This axle carries and drives one wheel of a combat robot; four a year. Measure outward from the inner bearing's inward face.

- Bearing 12 x 28 x 8 at 0 to 8 mm, a loose sleeve to 38, bearing 12 x 37 x 12 to 50, a shim to 51.
- The bought wheel's hub runs from 51 to 109 mm. Its bore is 12 mm with a 4 mm keyway, and it is plastic.
- A coupling hub, 11 mm long with a 10 mm bore and a 3 mm keyway, starts 2 mm behind the datum.

Wheel, shim, bearings and sleeve must be clamped together from the outer end, and the wheel must come off there with one tool.

The wheel drives with 2 N m, and 8 N m for a second if it jams. A blow of 1.5 kN can land 97.5 mm out.

The blow decides the material. It acts 53.5 mm beyond the outer bearing's middle, so it bends the axle with 1,500 x 0.0535 = 80 N m. On a 12 mm shaft, 170 mm³ in bending, that is about 470 MPa. The bearing and wheel bores allow no thicker shaft, so I use 42CrMo4 in the quenched and tempered state.

It is turned, with the bearing seats ground to 12.005 mm for a light press. A collar, 17 mm across and 2 mm long, backs the inner bearing. Everything is drawn against it by a screw in an M6 thread, 16 mm deep, in the outer end. The axle stops 0.5 mm inside the wheel's face, so the screw's washer clamps the hub and not the axle.

The wheel's keyseat is 32 mm long: 8 N m puts 1.3 kN on the key, and a plastic hub needs that length. The coupling end is 10 mm across with an 8 mm keyseat.

The model, in build123d:

```python
"""Axle. Keyed to the wheel at one end and to the coupling at the other.
z points outward along the axle; z = 0 lies 42.5 mm outward of the inner bearing's inward face."""

from math import radians, tan
from build123d import *

SHAFT_FIT = 0.005
PITCH = {3: 0.5, 4: 0.7, 5: 0.8, 6: 1, 10: 1.5}
ROW = 31
WHEEL_GAP = 8.5
AXLE_D, AXLE_KEY, AXLE_KEY_L, AXLE_KEY_Z, AXLE_TAP = 12, 4, 32, 38, 16
OUTER_BEARING, INNER_BEARING, SPACER_L, WHEEL_SHIM = (12, 37, 12), (12, 28, 8), 30, (12, 18, 1)  # 6301-2RS and 6001-2RS
AXLE_COLLAR, COUPLING_KEY_L = (17, 2), 8
COUPLING_HUB = 11
GEARBOX_SHAFT = 10
GEARBOX_KEY = 3


def turned(profile):
    """A round piece about z from its half section of (diameter, z)."""
    with BuildPart() as body:
        with BuildSketch(Plane.XZ):
            Polygon(*[(d / 2, z) for d, z in profile], align=None)
        revolve(axis=Axis.Z)
    return body.part


def blind_hole(d, depth, drill=None):
    """A drilled hole down from z = 0 with its point. A tapped one is drawn at its major diameter, and its core goes 3 pitches deeper."""
    core, deep = (drill, depth + 3 * PITCH[d]) if drill else (d, depth)
    steps = [(d, -depth), (core, -depth)] if drill else []
    return turned([(0, 0), (d, 0), *steps, (core, -deep), (0, -deep - core / 2 * tan(radians(31)))])


def tapped(d, depth):
    return blind_hole(d, depth, d - PITCH[d])


WHEEL_HUB_L = 2 * ROW - 4
BOSS_END = WHEEL_GAP - WHEEL_SHIM[2]
OUTER_BEARING_Z = BOSS_END - OUTER_BEARING[2]
INNER_LAND = OUTER_BEARING_Z - SPACER_L
INNER_BEARING_Z = INNER_LAND - INNER_BEARING[2]
COUPLING_FRONT = INNER_BEARING_Z - AXLE_COLLAR[1]
AXLE_BACK, AXLE_END = COUPLING_FRONT - COUPLING_HUB, WHEEL_GAP + WHEEL_HUB_L - 0.5
COUPLING_KEY_Z = AXLE_BACK + COUPLING_HUB / 2


def keyseat(width, length, depth):
    """A round-ended seat along z, sunk from x = 0 towards -x."""
    with BuildPart() as seat:
        with BuildSketch(Plane.YZ.offset(-depth)):
            SlotOverall(length, width, rotation=90)
        extrude(amount=depth + 1)
    return seat.part


KEY_DEPTH = {2: 1.2, 3: 1.8, 4: 2.5}  # shaft side, to DIN 6885
AXLE_SEAT, WHEEL_SEAT, COUPLING_SEAT = AXLE_D + SHAFT_FIT, AXLE_D - 0.03, GEARBOX_SHAFT - 0.02
AXLE_PROFILE = [(0, AXLE_BACK), (GEARBOX_SHAFT - 1, AXLE_BACK), (COUPLING_SEAT, AXLE_BACK + 0.5), (COUPLING_SEAT, COUPLING_FRONT), (AXLE_COLLAR[0], COUPLING_FRONT), (AXLE_COLLAR[0], INNER_BEARING_Z),
                (AXLE_SEAT, INNER_BEARING_Z), (AXLE_SEAT, BOSS_END), (WHEEL_SEAT, WHEEL_GAP), (WHEEL_SEAT, AXLE_END - 0.8), (AXLE_D - 1.6, AXLE_END), (0, AXLE_END)]

with BuildPart() as axle:
    add(turned(AXLE_PROFILE))
    with Locations((0, 0, AXLE_END)):
        add(tapped(6, AXLE_TAP), mode=Mode.SUBTRACT)
    with Locations((AXLE_D / 2, 0, AXLE_KEY_Z)):
        add(keyseat(AXLE_KEY, AXLE_KEY_L, KEY_DEPTH[AXLE_KEY]), mode=Mode.SUBTRACT)
    with Locations((GEARBOX_SHAFT / 2, 0, COUPLING_KEY_Z)):
        add(keyseat(GEARBOX_KEY, COUPLING_KEY_L, KEY_DEPTH[GEARBOX_KEY]), mode=Mode.SUBTRACT)

result = axle.part
```
